On each side of a glove box, one member follows the sloping front. It holds the side pane's edge, and the lid closes on it.

Interfaces, from the outer edge where side and slope meet:
- Angled corner pieces stand 425.2 mm apart, with faces 20 mm square. Each enters the member with a leg 17.1 mm square and 18 mm long, driven in with elastic adhesive sealant, and carries the pane's groove on at full depth right up to the joint.
- The side pane in its rubber is squeezed to 6 mm. Its mid-plane is 4.5 mm from the side's outer face, and it is covered from 20 to 30 mm in from the slope.
- The lid's sponge seal lands on the slope face, 2.5 to 8.5 mm from the side, and presses with up to 45 N/m.

It also earths the pane. Quantity: 600 a year, left and right.

I use a 6063-T6 extrusion, 20 mm square with 1.5 mm walls, sawn to 425.2 mm. The 17 mm bore takes the corner legs as a drive fit. An extruded bore can vary by more than their 0.1 mm of grip, so the sealant fills and holds the joint where it runs large.

Only one pane meets this bar, so it has a single groove: 6 mm wide and 10 mm deep, between 1.5 mm lips. The lips are cut square and run the full length, because the corner pieces carry the groove on from there. A mitre would leave a gap at the pane's edge.

The slope face is plain and has no holes, so nothing interrupts the seal. The outer edge is rounded to 1.5 mm, which ends 1 mm before the seal's track begins. At 45 N/m the seal puts 19 N on the bar, which bends it, stiffened by its lips, by about 0.02 mm, far too little to open a leak. With both ends cut alike and no holes, one bar serves either side.

CAD program (FreeCAD, mm):

```python
"""Slope bar."""

import math

import FreeCAD as App
import Part
from FreeCAD import Vector

TOP = 700
SILL_Z, LEAN = 305, 35
SLOPE_L = (TOP - SILL_Z) / math.cos(math.radians(LEAN))
TUBE, WALL, LIP, GROOVE, EDGE_R = 20, 1.5, 10, 6, 1.5
SILL, HEAD = (180 - LEAN, 27), (90 + LEAN, 30)  # lower and upper corner piece: the angle between its arms, and how far each reaches from the corner

SLOPE_BAR_L = SLOPE_L - SILL[1] - HEAD[1]
length = SLOPE_BAR_L

piece = Part.makeBox(length, TUBE, TUBE, Vector(-length / 2, 0, 0))
outer_edge = [e for e in piece.Edges if e.CenterOfMass.Length < 0.001]
piece = piece.makeFillet(EDGE_R, outer_edge)
bore = TUBE - 2 * WALL
piece = piece.cut(Part.makeBox(length, bore, bore, Vector(-length / 2, WALL, WALL)))

lips = [
    Part.makeBox(length, LIP, WALL, Vector(-length / 2, TUBE, z))
    for z in (0, WALL + GROOVE)
]

result = piece.multiFuse(lips).removeSplitter()
Part.show(result)
```
